A flat-footed side cover on a patrol robot ends just short of the corner of a square neck. A small piece has to carry it round that corner and hold its foot down with a screw. The datum is the neck's centre; heights are above the floor.

- The neck's outer faces lie 145 mm from the centre, with 16 mm corners. Its foot is at 284 mm.
- The side cover is 3 mm thick and ends 95.4 mm from the centre. The piece is bonded to it. At that end the cover's outer face is flat up to 326 mm, then swells outward in a hollow blend of 16 mm radius, by 1.2 mm at 334.4 mm. The collar above carries the same swell on.
- The collar round the corner, also 3 mm thick, is cut away for the piece: from 99.4 mm outward, and up to 335.6 mm. A 1.2 mm seam should show, and the collar's foot needs backing.
- A steel bracket with an M4 thread stands behind the collar-side face, 139 mm from the centre. The thread is 118 mm across and 312 mm up.
- The screw's low head is hidden by a 14 mm snap-in cap.
- 100 a year.

Round the corner the shape turns through 90° and carries laps, a boss and an undercut groove, which a formed sheet can't give. Printed in PA12, filled and painted white, it matches the covers beside it.

The shell is 3 mm thick, like its neighbours, and follows the neck's 16 mm corner. It ends at 334.4 mm in height and 100.6 mm across, which leaves the 1.2 mm seam to the collar.

If its outer face stayed flat where the side cover swells, the cover would stand proud over the top 8 mm of the joint, by 1.2 mm at the top. So the face is built up there to follow the cover, in the same hollow of 16 mm radius: by 1.2 mm at the top of the joint, running out to nothing 8 mm down and 9 mm along.

A lap 2 mm thick runs about 12 mm behind the side cover, with 0.1 mm for adhesive. A second lap reaches behind the collar's foot and stops it being pushed in.

At the screw a boss of 18 mm thickens the wall to 6 mm, so it lands on the bracket and the screw clamps solid plastic instead of bending the shell. A recess 14 mm wide and 2.5 mm deep takes the head and the cap, and leaves 3.5 mm under the head. A groove of 15.2 mm in its wall catches the cap's bead.

CAD program (CadQuery, mm):

```python
"""Corner tab. Carries a waist side round a corner of the neck; a piece of its own."""

import cadquery as cq

WALL = 3
SEAM = 1.2
BOND = 0.1
NECK_Z = 284
NECK_W = 290
NECK_CORNER = 16
WAIST_BLEND = 16
SWELL = (9, 8.2)  # where the waist side's blend runs out: along and down from the top of the joint
COLLAR_Y, TAB_X, TAB_TOP, TAB_CORNER = 96, 100, 335, 16
TAB_SCREW_X, TAB_SCREW_Z, CAP_D, CAP_DEPTH, CAP_BEAD = 118, 312, 14, 2.5, 0.4
CLEAR = {3: 3.4, 4: 4.5, 5: 5.5, 6: 6.6, 8: 9}


def slab(across, along, low, high, corner=0, at=(0, 0)):
    body = cq.Workplane("XY", origin=(*at, low)).box(across, along, high - low, centered=(True, True, False))
    return body.edges("|Z").fillet(corner) if corner else body


def collar_tab(grow):
    return (
        cq.Workplane("XY", origin=(TAB_X + grow + 120, 0, TAB_TOP - grow - 100))
        .box(240, 2 * NECK_W, 200)
        .edges("|Y")
        .fillet(TAB_CORNER - grow)
    )


side = 1

half, low = NECK_W / 2, NECK_Z + SEAM / 2
tab = slab(NECK_W, NECK_W, low, TAB_TOP, NECK_CORNER).cut(
    slab(NECK_W - 2 * WALL, NECK_W - 2 * WALL, low, TAB_TOP, NECK_CORNER - WALL)
)

# Built up to follow the waist side's swell; the next two cuts trim it
swell_plane = cq.Plane(
    origin=(half, side * (COLLAR_Y - SEAM / 2), TAB_TOP - SEAM / 2 - SWELL[1]),
    xDir=(1, 0, 0),
    normal=(0, -SWELL[0], -side * SWELL[1]),
)
swell = cq.Workplane(swell_plane).center(0, 3.5).rect(4, 7).extrude(15, both=True)
blend = (
    cq.Workplane(swell_plane)
    .center(WAIST_BLEND - 0.01, 0)  # a hair deep, so that it cuts the face instead of grazing it
    .circle(WAIST_BLEND)
    .extrude(20, both=True)
)
tab = (
    tab.union(swell.cut(blend))
    .intersect(slab(half, half, low, TAB_TOP, at=(half, side * (COLLAR_Y - SEAM / 2 + BOND + half / 2))))
    .intersect(collar_tab(SEAM / 2))
    .union(slab(2, 26, low, TAB_SCREW_Z, at=(half - WALL - BOND - 1, side * COLLAR_Y)))  # lap for the adhesive
    .union(slab(2, 12, low, TAB_SCREW_Z, at=(half - WALL, side * (COLLAR_Y + 7))))
    .union(slab(24, 2.6, low, TAB_SCREW_Z, at=(TAB_X, side * (half - WALL - 1.5))))  # backs the collar's foot
    .union(slab(11, 2, low, TAB_SCREW_Z, at=(TAB_X + 6.5, side * (half - WALL))))
)

screw = cq.Workplane(
    cq.Plane(origin=(TAB_SCREW_X, side * half, TAB_SCREW_Z), xDir=(-side, 0, 0), normal=(0, side, 0))
)
tab = (
    tab.union(screw.workplane(offset=-6).circle(9).extrude(4))
    .copyWorkplane(screw)
    .pushPoints([(0, 0)])
    .cboreHole(CLEAR[4], CAP_D, CAP_DEPTH, 8)
)
# groove for the cap's bead
groove = screw.workplane(offset=-CAP_DEPTH).circle((CAP_D + 2 * CAP_BEAD + 0.4) / 2).extrude(CAP_DEPTH - 1)

result = tab.cut(groove)
```
